Under the frame of a crop-spraying drone, a shell keeps water and dust away from the boards. Positions in mm from the body's centre, in the seam plane, z up.

- Frame plate: its underside is at z = -24; held by four tapping screws, 2.9 mm, at (±30, ±128).
- Canopy: meets the shell at z = 0 on corners (±158, ±39), (±137, ±54), (±111.7, ±129.5), (±56.3, ±161.5), (0, ±175). Its wall is 2.5 thick and leans in by 2.5 degrees; inside its rim is a rebate half a wall deep and 3 high, with a gasket 1 thick when squeezed. Eight M3 screws come through it at z = 6, at (±125.4, ±87.9) and (±30.9, ±167.3).
- Six arm collars, 46 across, centred on the seam every 60 degrees.
- Four leg sockets, about 27 across, pass down at (±111.2, ±65, -24), leaning outward by 20 degrees; sealed in place.
- Cable grommets for holes of 22 at (88, 0) and 34 at (-82, 0), in a 2.5 wall.
- Packs are lifted out below: stay above z = -48.
- Sun, chemicals, hosing; 1,000 yearly.

The packs set the depth: the floor lies at z = -45, which leaves 3 mm when they are lifted. ASA stands the sun, and injection moulding forms floor, bosses and tabs in one piece.

Everything that can point along the mould's opening does. The legs lean by 20 degrees, but their windows are upright round holes of 31 mm, offset outward by 5.5 mm; sealant fills the crescent round each socket. That avoids four angled slides.

Four ribbed bosses rise to the frame plate, with 2.3 mm cores for the tapping screws. Eight tabs, about 4 mm thick, stand 11 mm above the seam just inside the canopy's wall and lean with it. Their 4 mm holes for heat-set M3 inserts are drilled in a jig, square to that wall.

The lip is 2 mm high and has 0.15 mm of play in the canopy's rebate. It stops at each arm, where the collar does the sealing. Below, the sides turn in to the floor over a sloping chine.

The lip runs solid into each tab over its full 2 mm of height. A tab that stood clear of it would leave a slot 0.05 mm wide at its foot and 0.2 mm at its top, and mould steel that thin can't be made to last. Below the seam each tab is one with the wall. Solid, the two would be up to 7 mm thick against 2.5 mm, which would leave sink marks outside. A niche in the outer face behind each tab, 7 to 8 mm wide and 3.6 to 4.5 mm deep, from 2.5 mm under the seam down through the chine, leaves 2.5 mm there. It widens downward, so it needs no slide.

The part in CadQuery (millimetres):

```python
"""Lower shell; z counts from the ground, so the seam plane lies at z = 415."""

import math
import cadquery as cq

ARM_Z = 415
ARMS = range(1, 7)
ARM_STEP = 60
SHELL_WALL, SHELL_DRAFT = 2.5, 2.5
BELLY_Z, CHINE_Z, CHINE_ANGLE = 370, 382, 58
SIDE_FACE, SIDE_HALF = 158, 39
END_FACE, END_HALF = 168, 32
NOSE_Y, WAIST = 175, (137, 54)
LAP_H, LAP_GAP = 2, 0.15
ARM_HOLE_D = 46
CANOPY_SCREW_Z = 421
TAB_W, TAB_T, TAB_TOP = 10, 4, 426
BELLY_BOSSES = [(x, y) for x in (-30, 30) for y in (-128, 128)]
GROMMET, MAIN_GROMMET = (88, 22, 5), (-82, 34, 15)  # x, hole and bore; the plugs pass the hole
LEG_WINDOW_D, LEG_WINDOW_OUT = 31, 5.5
PLATE_T = 3
PLATE_GAP = 42
BOTTOM_Z = ARM_Z - PLATE_GAP / 2 - PLATE_T
SPLAY = 20
LEG_Y = 65
SKID_X = 247
CUSHION_D = 36
SKID_Z = CUSHION_D / 2


def tan(degrees):
    return math.tan(math.radians(degrees))


def turned(point, degrees):
    """A point of the plan, turned about the origin."""
    c, s = math.cos(math.radians(degrees)), math.sin(math.radians(degrees))
    return (point[0] * c - point[1] * s, point[0] * s + point[1] * c)


def both_sides(half):
    """A whole outline from its right half."""
    return [*half, *((-x, y) for x, y in reversed(half) if abs(x) > 1e-6)]


def left_normal(a, b):
    """The unit vector that points left of the way from a to b."""
    way = (cq.Vector(*b) - cq.Vector(*a)).normalized()
    return cq.Vector(-way.y, way.x, 0)


def inset(points, by):
    """An anticlockwise outline with each side moved inward."""
    moved = []
    for a, b, c in zip(points[-1:] + points[:-1], points, points[1:] + points[:1]):
        n, m = left_normal(a, b), left_normal(b, c)
        corner = cq.Vector(*b) + (n + m) * (by / (1 + n.dot(m)))
        moved.append((corner.x, corner.y))
    return moved


def peg(d, z0, z1, taper=0.0):
    """A round post, d across at z0, that narrows toward z1."""
    return (
        cq.Workplane("XZ")
        .polyline([(0, z0), (d / 2, z0), (d / 2 - abs(z1 - z0) * tan(taper), z1), (0, z1)])
        .close()
        .revolve(360, (0, 0, 0), (0, 1, 0))
    )


def flat_face(points):
    return cq.Face.makeFromWires(cq.Wire.makePolygon([cq.Vector(*p) for p in points], close=True))


def block(level, rows):
    """A straight-sided block between two oblongs; rows hold height, near and far depth from the outline, width."""
    (z0, a0, b0, w0), (z1, a1, b1, w1) = rows
    return (
        cq.Workplane(level)
        .workplane(offset=z0)
        .moveTo(-(a0 + b0) / 2, 0)
        .rect(b0 - a0, w0)
        .workplane(offset=z1 - z0)
        .moveTo(-(a1 + b1) / 2, 0)
        .rect(b1 - a1, w1)
        .loft(ruled=True)
    )


END_CORNERS = [turned((END_FACE, y), ARM_STEP) for y in (-END_HALF, END_HALF)]
REAR_QUARTER = [WAIST, *END_CORNERS, (0, NOSE_Y)]
PLAN = both_sides([*((x, -y) for x, y in reversed(REAR_QUARTER)), (SIDE_FACE, -SIDE_HALF), (SIDE_FACE, SIDE_HALF), *REAR_QUARTER])
SOCKET_X = SKID_X - (BOTTOM_Z - SKID_Z) * tan(SPLAY)
LEGS = [(i, j) for i in (1, -1) for j in (-1, 1)]


def canopy_screws():
    """Where the eight screws bear on the canopy's wall, z pointing out of it."""
    places = []
    for a, b, share in ((WAIST, END_CORNERS[0], 0.45), (END_CORNERS[1], (0, NOSE_Y), 0.45)):
        at = cq.Vector(*a) + (cq.Vector(*b) - cq.Vector(*a)) * share
        out = left_normal(b, a)
        at -= out * ((CANOPY_SCREW_Z - ARM_Z) * tan(SHELL_DRAFT))
        for i in (-1, 1):
            for j in (-1, 1):
                way = (i * out.x, j * out.y, tan(SHELL_DRAFT))
                places.append(cq.Plane((i * at.x, j * at.y, CANOPY_SCREW_Z), (-way[1], way[0], 0), way))
    return places


def belly_skin(wall=0.0):
    """The lower shell as a solid, or with a wall the room in it."""
    chine = CHINE_Z + 0.55 * wall
    floor = BELLY_Z + wall
    top = ARM_Z + LAP_H + (1 if wall else 0)
    edge = wall + (ARM_Z - chine) * tan(SHELL_DRAFT)
    levels = [
        (floor, edge + (chine - floor) * tan(CHINE_ANGLE)),
        (chine, edge),
        (top, wall + (ARM_Z - top) * tan(SHELL_DRAFT)),
    ]
    rings = [[(x, y, z) for x, y in inset(PLAN, by)] for z, by in levels]
    faces = [flat_face(rings[0]), flat_face(rings[-1])]
    for low, high in zip(rings, rings[1:]):
        for i in range(len(PLAN)):
            faces.append(flat_face([low[i - 1], low[i], high[i], high[i - 1]]))
    return cq.Workplane(obj=cq.Solid.makeSolid(cq.Shell.makeShell(faces)))


def arm_face(k):
    return SIDE_FACE if k in (1, 4) else END_FACE


def on_arm(k, body):
    return body.translate((0, 0, ARM_Z)).rotate((0, 0, 0), (0, 0, 1), ARM_STEP * (k - 1))


def arm_holes():
    return [on_arm(k, cq.Workplane("YZ", origin=(arm_face(k) - 8, 0, 0)).circle(ARM_HOLE_D / 2).extrude(12)) for k in ARMS]


def leg_window(i, j):
    return peg(LEG_WINDOW_D, BELLY_Z - 1, CHINE_Z + 3, 1).translate((i * (SOCKET_X + LEG_WINDOW_OUT), j * LEG_Y, 0))


def belly_windows():
    """Openings for the leg sockets and the two grommets."""
    return [
        *(leg_window(i, j) for i, j in LEGS),
        *(peg(hole, BELLY_Z - 1, BELLY_Z + SHELL_WALL).translate((x, 0, 0)) for x, hole, _ in (GROMMET, MAIN_GROMMET)),
    ]


def tab_levels():
    """A level plane for each tab, its origin on the outline and x pointing out."""
    levels = []
    for screw in canopy_screws():
        out = cq.Vector(screw.zDir.x, screw.zDir.y, 0).normalized()
        seam = screw.origin + out * ((CANOPY_SCREW_Z - ARM_Z) * tan(SHELL_DRAFT))
        levels.append(cq.Plane((seam.x, seam.y, 0), out, (0, 0, 1)))
    return levels


def tab_niches():
    """Hollows in the outer face that leave a wall's thickness behind them; they run out through the chine."""
    rows = [(CHINE_Z - 4, -1, TAB_T + 1.1, 8), (ARM_Z - SHELL_WALL, -1, TAB_T + 0.6, 7)]
    return [block(level, rows) for level in tab_levels()]


def belly_fittings():
    """Tabs for the canopy's screws and bosses for the bottom plate"""
    face = SHELL_WALL + 0.05
    lip_top = ARM_Z + LAP_H  # up to here the tab is one with the lip
    rows = [(CHINE_Z + 1, 2, face + TAB_T + 1, TAB_W + 1.5), (lip_top, 2, face + TAB_T + 0.5, TAB_W + 0.4)]
    tip = [
        (lip_top, face + LAP_H * tan(SHELL_DRAFT), *rows[1][2:]),
        (TAB_TOP, face + (TAB_TOP - ARM_Z) * tan(SHELL_DRAFT), face + TAB_T + 0.3, TAB_W),
    ]
    foot = [(CHINE_Z - 2, 6.5, rows[0][2] + 0.05, rows[0][3] + 0.1), rows[0]]
    tabs = [block(level, rows).union(block(level, tip)).union(block(level, foot)) for level in tab_levels()]

    boss = peg(7.6, BELLY_Z + 1, BOTTOM_Z, 1)
    rib = cq.Workplane("XY", origin=(0, 0, BELLY_Z + 1)).rect(14, 1.5).extrude(10, taper=1)
    for turn in (0, 90):
        boss = boss.union(rib.rotate((0, 0, 0), (0, 0, 1), turn))
    boss = boss.cut(peg(2.3, BOTTOM_Z, BELLY_Z + SHELL_WALL, 0.6))
    return [*tabs, *(boss.translate((x, y, 0)) for x, y in BELLY_BOSSES)]


def lower_shell_moulding():
    lap = (
        cq.Workplane("XY", origin=(0, 0, ARM_Z))
        .polyline(inset(PLAN, -3))
        .close()
        .polyline(inset(PLAN, SHELL_WALL / 2 + LAP_GAP))
        .close()
        .extrude(LAP_H + 1)
    )
    body = belly_skin().cut(lap).cut(belly_skin(SHELL_WALL))
    for fitting in belly_fittings():
        body = body.union(fitting)
    for opening in [*arm_holes(), *belly_windows(), *tab_niches()]:
        body = body.cut(opening)
    for k in ARMS:
        gap = cq.Workplane("XY").box(12, ARM_HOLE_D + 2, LAP_H + 1, centered=(True, True, False))
        body = body.cut(on_arm(k, gap.translate((arm_face(k), 0, 0))))
    return body


part = lower_shell_moulding()
for screw in canopy_screws():
    part = part.cut(cq.Workplane(screw).circle(2).extrude(9, both=True))

result = part
```
